Six drone arms meet round the centre of the aircraft, clamped between two flat plates 10 mm apart. Bolts hold them, but bolt holes have play. The outermost two in each arm, M3 in 3.2 mm holes, stand 140 mm out from the centre, 11 mm to either side of the arm's line. The innermost, in a hole of the same size, stands on the line, 55 mm out. Please design the piece in the middle that sets the arms' angles, 60° apart.

Each arm's inner end is square to its line, 36 mm from the centre. It has a slot 8.1 mm wide on that line, running out to 46 mm. The slot's mouth is rounded to 3 mm radius and its inner corners to 2.5 mm. Four screws on a 30.5 mm square, with 5.6 mm heads, are driven from below through the middle, through a 52 mm hole in the lower plate. A motor's peak torque puts about 13 N sideways on a slot. The clamp plates trap the piece. Quantity: 300 a year.

One flat ring with six tongues places the inner ends of all the arms from a single cut. It cannot aim an arm alone: only 3.5 mm of straight flank meets each slot, and 0.1 mm of play over that length is 1.6°. The bolts complete the angle. Only the arms hold the ring in place, so it can shift with them, and the bolts set the limit: 0.1 mm either way at the innermost and the outermost, 85 mm apart, keeps an arm within 0.135°, plus any error in the places of the bolt holes. The ring is routed from 10 mm carbon-epoxy plate, the same thickness as the gap it fills, and needs no fastening of its own.

The tongues are 8 mm wide in slots of 8.1 mm: enough to slide in by hand, with 0.05 mm a side. They end at 45 mm, 1 mm short of the slot's end, so the flanks locate and the tip never touches. The ring's flats stand at 35.9 mm, 0.1 mm off the arms' ends.

All corners have 2.5 mm radii. That suits a cutter just under 5 mm, and the tongue's root then clears the slot's 3 mm mouth.

The 54 mm bore is a little wider than the hole below it, so the four screws stay in reach. It leaves 8.9 mm of ring behind each flat, ample for 13 N.

The model, in CadQuery:

```python
"""Root key. A hexagonal ring whose tongues clock the arms."""

from math import cos, radians, sin, tan
import cadquery as cq

ARMS = 6
SECTOR = 360 / ARMS
ARM_T = 10
ARM_START = 36
KEY_BORE, TONGUE_W, TONGUE_END, KEY_PLAY = 54, 8, 45, 0.1


def turned(points, angle):
    """Points of the plan, turned about the centre."""
    c, s = cos(radians(angle)), sin(radians(angle))
    return [(x * c - y * s, x * s + y * c) for x, y in points]


def round_the_frame(points, start=0):
    return [p for k in range(ARMS) for p in turned(points, start + SECTOR * k)]


flat = ARM_START - KEY_PLAY
key = (
    cq.Workplane("XY")
    .polyline(
        round_the_frame(
            [
                (flat, -TONGUE_W / 2),
                (TONGUE_END, -TONGUE_W / 2),
                (TONGUE_END, TONGUE_W / 2),
                (flat, TONGUE_W / 2),
                (flat, flat * tan(radians(SECTOR / 2))),
            ]
        )
    )
    .close()
    .extrude(ARM_T)
    .edges("|Z")
    .fillet(2.5)
    .faces(">Z")
    .workplane()
    .hole(KEY_BORE)
)

result = key
```
